In a three-jaw chuck, one ring turns the motion of a wrench into equal motion of all jaws. Heights are from the chuck's back face.

- It turns on a 92 mm hub, in a pocket 166 mm in diameter whose roof is at 54 mm.
- A cover supports it from behind, with a ring face from 92 to 118 mm in diameter at 41.45 mm.
- Three bevel pinions drive it from below: 12 teeth, module 2 at the large end, 30 degree flanks, axes at 30 mm height, toothed from 63 to 81 mm radius. The ratio is 81 to 12.
- Jaw undersides are at 54.2 mm. Their teeth are 28 mm wide, 9 mm apart, 4.45 mm thick, and reach down to 50.3 mm.
- The wrench gives 80 N m; each jaw grips with about 8.3 kN, and must not slacken by itself.
- Oiled by hand; 600 a year.

The ring carries a spiral on its front and 81 crown teeth on its back. Its pitch must match the jaws, 9 mm. Even at the spiral's start, 48.5 mm from the centre, this rises under 2 degrees, so friction keeps the grip.

The spiral's land is 4.4 mm thick, which leaves a 4.6 mm gap for the 4.45 mm jaw teeth. It runs three and a half turns. If one land took a jaw's whole 8.3 kN over 28 mm, about 2.1 mm above its root, it would bend at some 190 MPa. That is safe in 31CrMoV9.

The outside is 165 mm, clear of the pocket. Behind, the bore opens to 124 mm, so the cover can reach in and carry the ring on its face at 41.5 mm.

I turn the blank from tube and mill spiral and teeth. Nitriding hardens every flank with little movement. The bore is ground last, to the measured hub, for 0.01 mm play.

The part in CadQuery (millimetres):

```python
"""Scroll."""

from math import cos, pi, radians, sin, tan
import cadquery as cq


def polar(r, angle, aside=0):
    a = radians(angle)
    return r * cos(a) - aside * sin(a), r * sin(a) + aside * cos(a)


POCKET_D = 166
POCKET_Z = 54
BOSS_D = 92
SCROLL_PITCH, SCROLL_LAND, SCROLL_START, SCROLL_ARCS, SCROLL_Z, SCROLL_D = 9, 4.4, 48.5, 21, (41.5, 50), 165
BEVEL_MODULE = 2
BEVEL_TEETH = 12
CROWN_TEETH = 81
BEVEL_FLANK = 30
CROWN_TIP, CROWN_ROUND = 1.8, 0.75
BEVEL_Z, BEVEL_R, CROWN_R = 30, BEVEL_MODULE * BEVEL_TEETH / 2, (63, BEVEL_MODULE * CROWN_TEETH / 2)


def cone(height, r):
    """A height of the bevel teeth at their large end, as it is at radius r of the chuck."""
    return height * r / CROWN_R[1]


CROWN_ROOT = BEVEL_R + pi * BEVEL_MODULE / 4 / tan(radians(BEVEL_FLANK))
SCROLL = [*((r, BEVEL_Z + cone(BEVEL_R - CROWN_TIP, r)) for r in (CROWN_R[0] - 1, SCROLL_D / 2)), (SCROLL_D / 2, POCKET_Z - 0.05)]
SCROLL_BORE = [SCROLL[0], (CROWN_R[0] - 1, SCROLL_Z[0]), *((BOSS_D / 2, z) for z in (SCROLL_Z[0], POCKET_Z - 0.05))]


def spiral(angle, out=0):
    """A point of the scroll's land, an involute, so far outside its middle line."""
    return polar(SCROLL_START + SCROLL_PITCH * angle / 360 + out, angle, SCROLL_PITCH / (2 * pi))


def scroll_land():
    half, end = SCROLL_LAND / 2, 60 * SCROLL_ARCS
    land = cq.Workplane("XY", origin=(0, 0, SCROLL_Z[1])).moveTo(*spiral(0, half))
    for a in range(0, end, 60):
        land = land.threePointArc(spiral(a + 30, half), spiral(a + 60, half))
    land = land.threePointArc(spiral(end + 1), spiral(end, -half))
    for a in range(end, 0, -60):
        land = land.threePointArc(spiral(a - 30, -half), spiral(a - 60, -half))
    return land.threePointArc(spiral(-2), spiral(0, half)).close().extrude(POCKET_Z)


def crown_gap(r):
    """The section of a tooth gap of the scroll at radius r."""
    flank = radians(BEVEL_FLANK)
    deep = cone(CROWN_ROOT - BEVEL_R + CROWN_TIP + 0.4, r)
    half = deep * tan(flank)
    x = CROWN_ROUND * cos(flank)
    y = -x / tan(flank)
    return (
        cq.Workplane("YZ", origin=(r, 0, BEVEL_Z + cone(CROWN_ROOT, r)))
        .moveTo(-half, -deep)
        .lineTo(-x, y)
        .threePointArc((0, CROWN_ROUND - CROWN_ROUND / sin(flank)), (x, y))
        .lineTo(half, -deep)
        .close()
        .val()
    )


gap = cq.Solid.makeLoft([crown_gap(r) for r in (CROWN_R[0] - 3, CROWN_R[1] + 3)])
gaps = cq.Workplane("XY").polarArray(0, 0, 360, CROWN_TEETH).eachpoint(lambda loc: gap.moved(loc))

groove = (
    cq.Workplane("XY", origin=(0, 0, SCROLL_Z[1]))
    .circle(POCKET_D / 2)
    .extrude(POCKET_Z)
    .cut(scroll_land())
)

result = (
    cq.Workplane("XZ")
    .polyline([*SCROLL, *SCROLL_BORE[:0:-1]])
    .close()
    .revolve(360, (0, 0, 0), (0, 1, 0))
    .cut(groove)
    .cut(gaps)
)
```
